Two identical pivots connect the levers that press a spray valve on an outdoor robot. Each joins a lever 5 mm thick to a link 3 mm thick, side by side.

Requirements, measured from the outer face of the stack:
- Holes of 3.0 mm, reamed, in both aluminium levers.
- The stack is 8 mm of metal and needs 0.6 mm of side play in all, so that nothing binds.
- Pull across the joint: 45 N in work, 200 N if the servo stalls.
- The joint must come apart for service with hand tools, and must not shake loose on rough ground.
- At most 3 mm may stand out at either end.
- Water, grit and paint mist.
- 120 pivots a year.

Rust would seize a joint this small, so the pin is stainless; 303 turns cleanly, and the whole pin is made and parted off in one chucking.

The shank is 2.95 mm, which turns freely in 3.0 mm holes. With 200 N across it, shear is 200 / 6.8 = 29 MPa. Bending matters more: the levers' mid-planes lie about 4.3 mm apart, and taking half of that as the arm gives roughly 170 MPa, still below yield.

One end has a head 5 mm across and 1 mm thick. The other has a groove 2.3 mm across and 0.65 wide for a standard E-clip, which a small screwdriver pushes off. From head to groove is 8.6 mm: the 8 mm of metal plus the 0.6 of play.

Beyond the groove 1 mm of full diameter backs the clip, with a 0.3 chamfer to find the holes. That makes 11.25 mm overall.

The model, in build123d:

```python
"""Link pin."""

from build123d import *

CRANK_T = 5
LINK_T = 3
PIN_D, PIN_HEAD, PIN_END, PIN_GROOVE, PIN_SLOT, FIT = 3, 5, 1, 2.3, 0.65, 0.05  # link pins with DIN 6799 clips
GAP = 0.3
PIN_GRIP = CRANK_T + LINK_T + 2 * GAP
UP = (Align.CENTER, Align.CENTER, Align.MIN)


def barrel(d, z0, z1, mode=Mode.ADD):
    with Locations((0, 0, z0)):
        Cylinder(d / 2, z1 - z0, align=UP, mode=mode)


with BuildPart() as pin:
    barrel(PIN_HEAD, -PIN_END, 0)
    barrel(PIN_D - FIT, 0, PIN_GRIP)
    barrel(PIN_GROOVE, PIN_GRIP, PIN_GRIP + PIN_SLOT)
    barrel(PIN_D - FIT, PIN_GRIP + PIN_SLOT, PIN_GRIP + PIN_SLOT + PIN_END)
    chamfer(pin.edges().group_by(Axis.Z)[-1], 0.3)

result = pin.part
```
